- Closes a bearing's seal on the outside: clamps the rubber's rim, holds the stack in the outer ring, and shields the lip from dust.
- Heights are from the ball centres, outward.
- Outer ring: mouth of radius 23, end face at 7.5. Inside is a groove of radius 23.5 from 5.65 to 6.65, then a 45° flank back to the mouth.
- Rubber: rim 0.85 mm thick on a steel face at 5.2, out to radius 22.9, to be squeezed 10 to 25%. Inside radius 20.95 its top is at 6.8, and inside 18.2 it must flex freely.
- Turning land: radius 16.75.
- The cover must stay inside the end face.
- It is never removed. Splashes and crop dust. 100,000 a year, two per bearing.

Because the seal is never opened, the cover can be fixed by bending its own rim. Ductile DC01, 0.3 mm thick, is pressed into a dish with a straight rim that passes the ring's mouth, then plated. At assembly a die curls the rim over and spreads it to radius 23.4. That puts it 0.4 mm under the groove's sloping flank, which holds the cover down.

A gutter near the rim lies at 5.88 and squeezes the rubber from 0.85 to 0.68 mm, or 20%. Further in, the face rises to meet the rubber at 6.8. Inside radius 18.9 it stands 0.35 mm higher, so the lip can flex.

The bore radius of 17.05 leaves a 0.3 mm gap to the land as a first barrier to dust. The highest point is at 7.45, just inside the ring's face.

CAD program (OpenSCAD, mm):

```openscad
// Seal cover. As rolled in: the rim is curled over and spread into the outer ring's groove.

$fn = 240;

SEAL_FLOOR = 4.9;
DISH = 0.75;
SEAL_T = 0.3;
LIP_T = 0.85;
SQUEEZE = 0.17;
COVER_BORE_R = 17.05;
COVER_TOP_R = 18.9;
COVER_STEP_R = 20;
COVER_STEP = 0.35;
GUTTER_R = 22;
CURL_TIP_R = 22.3;
CURL_R = 23.4;
CURL_TOP = 7.1;
COVER_BEND = 0.6;
BEND_STEPS = 10;

// Corners of the seal cover's inner face, from the bore down into the gutter and up the rim.
function cover_line(rim_r, rim_z) =
    let (rubber = SEAL_FLOOR + SEAL_T + LIP_T,
         face = rubber + DISH,
         gutter = rubber - SQUEEZE)
    [[COVER_BORE_R, face + COVER_STEP], [COVER_TOP_R, face + COVER_STEP], [COVER_STEP_R, face],
     [GUTTER_R - DISH - SQUEEZE, face], [GUTTER_R, gutter], [rim_r, gutter], [rim_r, rim_z]];

function heading(a, b) = atan2(b[1] - a[1], b[0] - a[0]);
function left(angle) = [-sin(angle), cos(angle)];

// Arc round corner b of the path a-b-c, moved to the left by shift.
function bend(a, b, c, r, shift) =
    let (start = heading(a, b),
         turn = atan2(cross(b - a, c - b), (b - a) * (c - b)),
         side = sign(turn),
         centre = b - r * tan(abs(turn) / 2) * [cos(start), sin(start)] + side * r * left(start))
    [for (i = [0 : BEND_STEPS]) centre + (shift - side * r) * left(start + turn * i / BEND_STEPS)];

// Path with rounded corners, moved to the left by shift.
function bent_line(pts, r, shift = 0) =
    let (n = len(pts))
    concat(
        [pts[0] + shift * left(heading(pts[0], pts[1]))],
        [for (i = [1 : n - 2]) each bend(pts[i - 1], pts[i], pts[i + 1], r, shift)],
        [pts[n - 1] + shift * left(heading(pts[n - 2], pts[n - 1]))]
    );

function reversed(pts) = [for (i = [len(pts) - 1 : -1 : 0]) pts[i]];

line = concat(cover_line(CURL_R, CURL_TOP), [[CURL_TIP_R, CURL_TOP]]);

module cover() {
    rotate_extrude()
        polygon(concat(
            bent_line(line, COVER_BEND),
            reversed(bent_line(line, COVER_BEND, SEAL_T))
        ));
}

cover();
```
